Two of these runners stand under a drone's belly, each screwed flat against a 2 mm vertical rail, and take the catapult's push from a 4 mm cross bar that comes from behind: 180 N forward and 85 N of hold-down per runner. Measured from the bar's centre, the M3 screws are 24 mm ahead and 4.4 down, 10 ahead and 1.6 down, 40 behind and 9.8 up, and 94 behind and 23.9 up; the belly at the rail runs from 1.4 mm below the bar at 44 mm ahead, through 7 mm above it at the bar, to 33 mm above it at 106 mm behind, where the catapult's rest supports the runner about 20 mm above the bar. The aircraft also slides on them when it lands on grass or gravel, and 600 are needed a year.

The runner has to hook a bar, rest on a dock and slide on gravel. Acetal slides well and is tough, and a flat profile can be laser-cut from 4 mm sheet with no tool.

The top edge follows the belly's line at the rail, 0.3 mm below it. The belly rises outward, so over the runner itself the gap grows from about 0.5 mm at the rail's face to 1.3 mm at the outer one. The sole runs 13.5 mm below the belly's line at the rail, so it stands under the screws and takes the wear. The front rises to a thin nose, which lets the runner ride over stubble.

The hook is a slot 4.4 mm high, open to the rear, so the bar drops out once the aircraft outruns it. A jaw reaches 8 mm behind the bar's centre and holds the nose down. Below the bar it is about 4 mm thick, so 85 N shears it at 85 / (4 × 4) = 5 N/mm². The push bears on the slot's end with 180 / (4 × 4) = 11 N/mm², far below acetal's yield of about 60. Two of the four screws sit just ahead of the hook, where the push arrives.

The part in CadQuery (millimetres):

```python
"""Launch slat. The catapult's cross bar pushes in the hook and holds it down, while the heel bears on the dock.

x runs forward and y up; z runs through the sheet, from its middle. A station is a distance behind the aircraft's nose (x = -station),
so the bar's centre, from which the brief measures, lies at x = -306, y = 13.6.
The functions, constants and variables keep the aircraft's own axes instead: x out along the wing from its middle, y forward and z up."""

import math
import cadquery as cq

SECTIONS = [
    (0, 0, 55, 523, 78, 120, 176, 73, 164, 150, 159, 184, 132),
    (40, 6, 55, 523, 78, 108, 165, 72, 142, 138, 168, 161, 108),
    (75, 26, 55, 523, 78, 80, 136, 76, 98, 107, 168, 110, 76),
    (105, 67, 55, 524, 78, 72, 104, 74, 70, 73, 112, 62, 54),
    (135, 123, 56, 525, 78, 66, 84, 62, 54, 55, 55, 46, 34),
    (165, 163, 57, 527, 79, 58, 73, 52, 40, 47, 39, 39, 18),
    (200, 198, 58, 529, 80, 51, 65, 45, 28, 43, 31, 37, 4),
    (497, 479, 69, 625, 86, 24, 28, 25, 20, 22, 18, 4, -4),
]
CHORD_END = 1  # thickness there
PYLON_FROM, PYLON_TO, PYLON_RISE, PYLON_HALF, KEEL_DROP = 385, 520, 33, 42, 18
GAP = 0.3  # from the belly's line at the rail down to the top edge
RAIL_X = 45
SLAT_STATIONS, SLAT_DEPTH, SLAT_T, SLAT_SCREWS, SLAT_SCREW_DROP = (262, 412), 13.5, 4, (282, 296, 346, 400), 6.5  # depths below the belly
DOCK_AT, DOCK_BAR, HOOK_JAW = (306, 13.6), 4, 8  # the catapult's cross bar: station and height, diameter; the length of the jaw under it
CLEARANCE = {2: 2.4, 2.5: 2.9, 3: 3.4}  # screw holes


def wing_row(x):
    """The section's sizes at x, on curves through the rows that never overshoot."""
    x, xs = abs(x), [r[0] for r in SECTIONS]
    rates = [[(v - u) / (b[0] - a[0]) for u, v in zip(a, b)] for a, b in zip(SECTIONS, SECTIONS[1:])]
    slopes = [[0] * len(rates[0]), *([2 * p * q / (p + q) if p * q > 0 else 0 for p, q in zip(a, b)] for a, b in zip(rates, rates[1:-1])), rates[-1], rates[-1]]
    k = min(sum(v <= x for v in xs), len(xs) - 1) - 1
    h = xs[k + 1] - xs[k]
    t = (x - xs[k]) / h
    return [(1 + 2 * t) * (1 - t) ** 2 * a + t * (1 - t) ** 2 * h * p + t * t * (3 - 2 * t) * b + t * t * (t - 1) * h * q
            for a, b, p, q in zip(SECTIONS[k], SECTIONS[k + 1], slopes[k], slopes[k + 1])][1:]


def skin_z(x, station, side=1):
    """Height of the upper (1) or lower (-1) skin, with the pylon and keel that fair the drive in."""
    front, nose_z, rear, tail_z, *fullness = wing_row(x)
    u = max((station - front) / (rear - front), 0)
    full = sum(a * math.comb(3, i) * u ** i * (1 - u) ** (3 - i) for i, a in enumerate(fullness[:4] if side > 0 else fullness[4:]))
    t = min(max((station - PYLON_FROM) / (PYLON_TO - PYLON_FROM), 0), 1)
    fairing = (PYLON_RISE if side > 0 else KEEL_DROP) * t * t * (3 - 2 * t) * math.exp(-abs(x / PYLON_HALF) ** 2.5)
    return nose_z + (tail_z - nose_z) * u + side * (math.sqrt(u) * (1 - u) * full + u * CHORD_END / 2 + fairing)


def at(x, station, z):
    return cq.Vector(x, -station, z)


def profile(points):
    return [(-station, z) for station, z in points]


under_belly = lambda station, drop: (station, skin_z(RAIL_X, station, -1) - drop)
SLAT_BOLTS = [at(0, *under_belly(station, SLAT_SCREW_DROP)) for station in SLAT_SCREWS]

(nose, heel), (station, z), r = SLAT_STATIONS, DOCK_AT, DOCK_BAR / 2 + 0.2
top = profile([under_belly(nose + (heel - nose) * k / 4, GAP) for k in range(5)])
sole = profile([under_belly(heel, SLAT_DEPTH), under_belly(SLAT_SCREWS[2], SLAT_DEPTH), under_belly(station, SLAT_DEPTH),
                under_belly(SLAT_SCREWS[0] - 5, SLAT_DEPTH), under_belly(nose, 3)])

part = (
    cq.Workplane("XY")
    .spline(top)
    .polyline(sole, includeCurrent=True)
    .close()
    .extrude(SLAT_T / 2, both=True)
)
part = part.edges("|Z").edges(">>X[1] or >>X[2] or >>X[3]").fillet(10)
part = part.edges("|Z").edges("<X").edges("<Y").fillet(4)

result = (
    part
    .moveTo(-station - 2 * SLAT_DEPTH, z)
    .slot2D(4 * SLAT_DEPTH + 2 * r, 2 * r)
    .cutBlind(SLAT_T, both=True)
    .moveTo(-station - HOOK_JAW - 2 * SLAT_DEPTH, z - SLAT_DEPTH)
    .rect(2 * SLAT_DEPTH, SLAT_DEPTH, centered=False)
    .cutBlind(SLAT_T, both=True)
    .pushPoints([(p.y, p.z) for p in SLAT_BOLTS])
    .circle(CLEARANCE[3] / 2)
    .cutBlind(SLAT_T, both=True)
)
```
